Design the sheet for the rotor core of an eight-pole servo motor, which carries magnets on its outside.

- Shaft: 24.05 mm, with one keyway 4 mm wide whose floor is 10.5 mm from the axis.
- Core length 40 mm, in two equal halves. Each half carries eight magnets, each covering 41° of arc, with a seat radius of 17.28 mm including 0.03 mm of glue.
- The second half's magnets must sit 7.5° round from the first half's, against cogging. The shaft has only the one keyway.
- Something must space the magnets evenly while the glue cures.
- Peak torque 7.17 N m, up to 5,000 rpm.
- Eighty sheets a motor, 1.6 million a year; tooling for one sheet is much preferred to two.

One sheet can serve both halves if its key is off centre. I put the tab 3.75° from a magnet's middle: forty sheets go on one way up and forty turned over, and the rows come out 7.5° apart.

The sheet is 0.5 mm M400-50A, punched in a progressive die: pilot and keyed bore first, then the blank. The core radius is 17.25 mm. Eight nibs, 1 mm wide and 0.6 mm high, stand between the magnets. The 4° gap there measures 1.2 mm, so each magnet has about 0.1 mm on either side.

The bore is 24.1 mm, an easy slide on the shaft. The tab is 3.94 mm wide and reaches in to 10.7 mm from the axis, 0.2 mm short of the keyway's floor. Peak torque puts about 630 N on all the tabs together, or 8 N each, which is some 18 MPa on the flat of the tab's side.

The model, in CadQuery:

```python
"""Rotor lamination."""

import cadquery as cq

SHEET = 0.5
POLES, ROW_OFFSET, CORE_R, CORE_BORE = 8, 7.5, 17.25, 24.1
NIB_W, NIB_H, TAB_W, TAB_KEYWAY_DEPTH = 1, 0.6, 4, 1.5
PLATE_BORE = 24


def rotor_lamination():
    """The tab lies half the rows' offset from a pole, so that turning a lamination over gives the second row."""
    nib = (
        cq.Workplane("XY")
        .box(2 * NIB_H, NIB_W, SHEET, centered=(True, True, False))
        .edges("|Z")
        .fillet(0.3)
        .val()
    )
    nibs = (
        cq.Workplane("XY")
        .polarArray(CORE_R, ROW_OFFSET / 2 + 180 / POLES, 360, POLES)
        .eachpoint(lambda loc: nib.moved(loc))
    )
    tab = (
        cq.Workplane("XY")
        .box(3, TAB_W - 0.06, SHEET, centered=(False, True, False))
        .edges("|Z")
        .fillet(0.3)
        .translate((PLATE_BORE / 2 - TAB_KEYWAY_DEPTH + 0.2, 0, 0))
    )
    return (
        cq.Workplane("XY")
        .circle(CORE_R)
        .circle(CORE_BORE / 2)
        .extrude(SHEET)
        .union(nibs)
        .union(tab)
    )


result = rotor_lamination()
```
